- Each of four roller pins in a valve drive needs an end stop. It keeps the roller on its pin and guides the moving parts sideways by sliding on the floor of a track.
- Datum: the pin's end face.
- Pin: 12 or 14 mm across, with a central hole 5 mm across and 4.5 mm deep.
- Roller: steel ring 22 mm outside, on a bearing 16 mm outside. Its face lies 0.1 mm behind the datum.
- Track: anodised aluminium floor 1.8 mm beyond the datum, 23 mm wide there.
- Motion: up to 67 mm each way, one million cycles. The load is guiding only; the rollers carry the working forces.
- 10 to 60 °C, in air, some grease.
- Four per drive, 2,400 a year.

Over a million cycles the busiest buttons slide 2 x 67 mm x 1,000,000, or 134 km, on anodised aluminium. Acetal slides easily there and is softer than the floor, so the cheap button wears and not the track. The shape is a plain disc with a peg, turned from rod, which needs no mould at 2,400 a year.

The disc is 1.7 mm thick and leaves 0.1 mm to the floor. Warming by 40 K thickens it by less than 0.01 mm, so it does not bind.

At 20 mm across it reaches past the 16 mm bearing and overlaps the roller's ring, which cannot slide off. It still has 1.5 mm to each wall of the track.

The peg is 5.1 mm across in a 5 mm hole, and acetal gives enough to be pressed in without a screw or glue. It is 4 mm long, so the disc seats on the pin before the peg reaches the bottom.

The model, in FreeCAD:

```python
"""Guide button."""

import FreeCAD as App
import Part
from FreeCAD import Vector

EDGE = 0.5
PLAY = 0.1
BUTTON_D, BUTTON_T, PEG_D, PEG_L = 20, 1.7, 5, 4


def disc(d, z, length):
    return Part.makeCylinder(d / 2, length, Vector(0, 0, z))


def end_edges(shape):
    return [
        e
        for e in shape.Edges
        if abs(e.CenterOfMass.z + PEG_L) < 1e-4
        or abs(e.CenterOfMass.z - BUTTON_T) < 1e-4
    ]


button = disc(BUTTON_D, 0, BUTTON_T)
button = button.fuse(disc(PEG_D + PLAY, -PEG_L, PEG_L)).removeSplitter()
button = button.makeChamfer(EDGE, end_edges(button))

result = button
Part.show(result)
```
